Pool robots run along walls, and this piece takes the knocks on each side. It mounts on a latch that folds outward by at least 30° about a line at y 140.5, z 20.5 (y from the robot's centreline, z from the pool floor), and it mustn't meet the floor before that. Stay inside y 230.

The latch offers a loop: side walls at x ±20.5 to ±23, z 52 to 65, with an outer bar from y 164.1 to 167. Two ribs at x ±27 give a bearing face at y 159.8, up to z 71. An edge at y 159.9 has its underside at z 52, and a slope of about 42° above it leads a catch out over it. The bumper should go on from above by hand and stay on when someone pulls up with 50 N at y 190. It must fill with water and let its air out. Chlorinated water, 80,000 a year.

PP takes repeated knocks and lets a moulded catch flex, so the bumper is one piece with no fastener. It is a quarter of an egg, 80 mm wide, from y 160 to 220, with its open underside at z 50.5. Folded down, its tip reaches the floor after about 34°.

Six grooves, 4.5 mm wide at the top, 3.6 at the underside and 6 deep, ring the dome and leave ribs that meet the wall. Behind them the wall is 2.2 mm, and 3 mm at the tip.

The back wall is 4 mm thick and hangs in the latch's loop, whose sides pass through two slits. These widen downward, which leads the bumper on and lets the mould's halves shut on each other without a slide. A catch 12 mm wide on a 1.6 mm arm snaps under the latch's edge with 0.6 mm of bite. That small bite holds the 50 N pull, so it needs a test. One of the slits beside the arm runs up to z 79 and vents the hollow, but alone it would leave about 3 mm of air above it, and it doesn't reach the tip's own chamber, beyond y 212. So each has a 2 mm hole straight up through its roof: at x 3, y 166.5 in the first groove, and at x 0, y 213.5 in the tip.

CAD program (build123d, mm):

```python
"""Bumper."""

import functools
import math
from build123d import *

def tan(degrees):
    return math.tan(math.radians(degrees))


def oblong(u0, u1, v0, v1, radius=0):
    return [(u0, v0, radius), (u1, v0, radius), (u1, v1, radius), (u0, v1, radius)]


WALL = 2.5
DRAFT = 1
SIDES = (1, -1)
MOUNT_HALF = 23
MOUNT_Z = (52, 65)
MOUNT_GAP = (160, 164)
BUMPER_VENT_Z = 79
SLIT_W, SLIT_LEAN = 2, 3  # in the bumper's back
BUMPER_Y, BUMPER_Z, BUMPER_R, BUMPER_L = 160, 50.5, 40, 60
BARB, BARB_HALF, BARB_ARM_T = 0.7, 6, 1.6
BUMPER_GROOVES, BUMPER_GROOVE_W, BUMPER_GROOVE_DEEP = [166.5 + 8.3 * k for k in range(6)], 4.6, 6
BUMPER_WEBS_AT = 0.72  # of the dome's radius in each groove
BUMPER_HOLE_D, BUMPER_HOLE_L = 2, 12
BUMPER_HOLES = [(3, BUMPER_GROOVES[0], 80), (0, 213.5, 60)]  # x, y and a height just under the roof, of the hollow and of the tip's chamber
FRONT = Plane.YZ  # outlines (y, z), pushed along x
CUT, KEEP, APART = Mode.SUBTRACT, Mode.INTERSECT, Mode.PRIVATE


def outline(corners, inset=0):
    """The face inside an outline with rounded corners, drawn in by inset."""
    points = [Vector(c[0], c[1]) for c in corners]
    sense = math.copysign(1, sum(a.cross(b).Z for a, b in zip(points, points[1:] + points[:1])))
    bends = []
    for corner, before, here, after in zip(corners, points[-1:] + points[:-1], points, points[1:] + points[:1]):
        come, go = (here - before).normalized(), (after - here).normalized()
        half_turn = math.atan2(come.cross(go).Z, come.dot(go)) / 2
        left = Vector(-come.Y - go.Y, come.X + go.X).normalized()
        here += left * (sense * inset / math.cos(half_turn))
        radius = max(corner[2] - math.copysign(1, half_turn) * sense * inset, 0.3) if corner[2:] and corner[2] else 0
        reach, bulge = radius * abs(math.tan(half_turn)), math.copysign(radius / math.cos(half_turn) - radius, half_turn)
        bends.append((here - come * reach, here + left * bulge, here + go * reach))
    edges = []
    for (start, middle, end), following in zip(bends, bends[1:] + bends[:1]):
        if start != end:
            edges.append(Edge.make_three_point_arc(start, middle, end))
        edges.append(Edge.make_line(end, following[0]))
    return Face(Wire(edges))


def pad(corners, start, end, draft=0, inset=0, plane=Plane.XY, mode=Mode.ADD, to=None):
    """Extrudes an outline from start to end, narrowing by draft on the way, or lofts it to a second outline."""
    first = plane.offset(start).from_local_coords(outline(corners, inset))
    if not draft and not to:
        return extrude(first, end - start, dir=plane.z_dir, mode=mode)
    last = plane.offset(end).from_local_coords(outline(to or corners, inset + abs(end - start) * tan(draft)))
    return loft([first, last], ruled=True, mode=mode)


def bumper_dome(inset):
    """A quarter of an egg."""
    r, length = BUMPER_R - inset, BUMPER_L - inset
    with BuildPart() as dome:
        with BuildSketch(Plane.XY.offset(BUMPER_Z)):
            with Locations((0, BUMPER_Y)):
                Ellipse(r, length)
                Rectangle(r + 1, length + 1, align=Align.MIN, mode=KEEP)
        revolve(axis=Axis((0, 0, BUMPER_Z), (0, -1, 0)), revolution_arc=180)
    return dome.part


@functools.cache
def bumper_slits(front):
    """They widen downward, which leads the bumper onto the latch's loop and lets the mould's halves shut at a lean."""
    def slit(side, inner, outer, top):
        return pad(oblong(side * inner, side * outer, front, MOUNT_GAP[1] + 1), top, BUMPER_Z - 1, -SLIT_LEAN, mode=APART)

    slits = [slit(side, MOUNT_HALF - WALL - 0.15, MOUNT_HALF + 0.15, MOUNT_Z[1] + 0.05) for side in SIDES]  # the back wall hangs in the loop
    for side, top in zip(SIDES, (BUMPER_VENT_Z, MOUNT_Z[1])):  # these free the barb's arm, and the longer one lets most of the air out
        inner = BARB_HALF + (top - BUMPER_Z) * tan(SLIT_LEAN)
        slits.append(slit(side, inner, inner + SLIT_W, top))
    return slits


with BuildPart() as grooves:
    for y in BUMPER_GROOVES:
        pad([(y - BUMPER_GROOVE_W / 2 + 0.5, BUMPER_Z - 1), (y + BUMPER_GROOVE_W / 2 - 0.5, BUMPER_Z - 1), (y + BUMPER_GROOVE_W / 2, 95), (y - BUMPER_GROOVE_W / 2, 95)], -50, 50, plane=FRONT)
    for y in BUMPER_GROOVES[-3:]:
        x = BUMPER_WEBS_AT * BUMPER_R * math.sqrt(1 - ((y - BUMPER_Y) / BUMPER_L) ** 2)
        for side in SIDES:
            pad(oblong(side * x - 0.9, side * x + 0.9, y - 4, y + 4), BUMPER_Z - 2, 100, DRAFT / 2, mode=CUT)
    add(bumper_dome(BUMPER_GROOVE_DEEP), mode=CUT)
    pad(oblong(-1.2, 1.2, 150, 230), BUMPER_Z, 100, DRAFT / 2, mode=CUT)  # spine
last = BUMPER_GROOVES[-1] + BUMPER_GROOVE_W / 2
with BuildPart() as room:
    add(bumper_dome(3))
    pad(oblong(-50, 50, last + 1.8, 240), BUMPER_Z - 1, 100, DRAFT, mode=KEEP)
    with BuildPart():
        add(bumper_dome(BUMPER_GROOVE_DEEP + 2.2))
        pad(oblong(-50, 50, MOUNT_GAP[1], last), BUMPER_Z - 1, 100, DRAFT / 2, mode=KEEP)
with BuildPart() as bumper:
    add(bumper_dome(0))
    pad(oblong(-60, 60, BUMPER_Y, 240), BUMPER_Z - 1, 100, DRAFT / 2, mode=KEEP)
    add([grooves.part, room.part], mode=CUT)
    pad(oblong(-BARB_HALF - 1, BARB_HALF + 1, BUMPER_Y + BARB_ARM_T, MOUNT_GAP[1] + 1), BUMPER_Z - 1, MOUNT_Z[1], DRAFT / 2, mode=CUT)
    pad([(BUMPER_Y + 0.5, BUMPER_Z), (BUMPER_Y - BARB, BUMPER_Z), (BUMPER_Y - BARB, MOUNT_Z[0] - 0.05), (BUMPER_Y + 0.5, MOUNT_Z[0] - 0.05)], -BARB_HALF - 1, BARB_HALF + 1, plane=FRONT)
    add(bumper_slits(BUMPER_Y - BARB), mode=CUT)
    with Locations(*BUMPER_HOLES):  # the last of the air leaves here
        Cone(BUMPER_HOLE_D / 2, BUMPER_HOLE_D / 2 + BUMPER_HOLE_L * tan(DRAFT), BUMPER_HOLE_L, align=(Align.CENTER, Align.CENTER, Align.MIN), mode=CUT)

result = bumper.part
```
